Filler wire reaches a laser weld through a guide that hangs beside the nozzle. This part is the front half of the clamp that carries the guide's rod on the nozzle tube.

Take the beam's axis as datum, with left and front as the operator sees them.
- Nozzle tube: 17.96 mm across, with a plain seat 22 mm long.
- Rear half: its mating face lies 0.4 mm behind the axis. It has four M3 threads, 25.5 mm left and 15.5 mm right of the axis, in pairs 10 mm apart in height.
- Rod: 5.96 mm across, parallel to the beam, 19 mm left and 9 mm in front. It must slide for height and lock from the left side.
- M3 × 20 screws go in from the front; their heads may not stand proud.

Loads are light: the wire's push and the liner's drag. The place is hot and gets spatter. One per machine, 300 a year.

I mill it from 6061-T6, tumble it and anodise it. It is a small prism with holes from three sides, and at this volume a die would not pay.

The block is 52 mm wide and 20 mm high, so it lies wholly on the tube's 22 mm seat. Its rear face stops 0.4 mm short of the axis. With the other half that leaves a 0.8 mm gap, so the four screws grip the tube before the halves meet. Their heads sink 3.5 mm into 6 mm counterbores.

The rod's hole goes right through, with 9 mm of metal between it and the nozzle bore. An M4 set screw locks the rod from the left end. It runs at mid-height between the two left clamp screws, 1.3 mm clear of their holes, which is why that pair is spread 10 mm.

The part in CadQuery (millimetres):

```python
"""Wire clamp."""

import cadquery as cq

# Clamp
left, right, deep = -31, 21, 30
top, bottom = -210, -230
bore, gap = 18, 0.8
screw_in, screw_pitch, sunk = 5.5, 10, 3.5
clear, counterbore = 3.4, 6  # M3

# Wire rod
rod_x, rod_y, rod_d = -19, -9, 6

CLAMP_MID = (top + bottom) / 2

# The front half
clamp = (
    cq.Workplane("XY", origin=(left, -deep / 2, bottom))
    .box(right - left, (deep - gap) / 2, top - bottom, centered=False)
    .faces("<Y")
    .edges("|Z")
    .fillet(2)
)

# Bore and wire rod
clamp = (
    clamp.copyWorkplane(cq.Workplane("XY", origin=(0, 0, top)))
    .pushPoints([(0, 0)])
    .hole(bore)
    .copyWorkplane(cq.Workplane("XY", origin=(0, 0, top)))
    .pushPoints([(rod_x, rod_y)])
    .hole(rod_d)
)

# Clamp screws
clamp = (
    clamp.copyWorkplane(cq.Workplane("XZ", origin=(0, -deep / 2, CLAMP_MID)))
    .pushPoints(
        [(x, k * screw_pitch / 2) for x in (left + screw_in, right - screw_in) for k in (-1, 1)]
    )
    .cboreHole(clear, counterbore, sunk)
)

# Side hole into the rod's hole
side_hole = (
    cq.Workplane("YZ", origin=(left, rod_y, CLAMP_MID))
    .circle(2)
    .extrude(rod_x - left)
)

result = clamp.cut(side_hole)
```
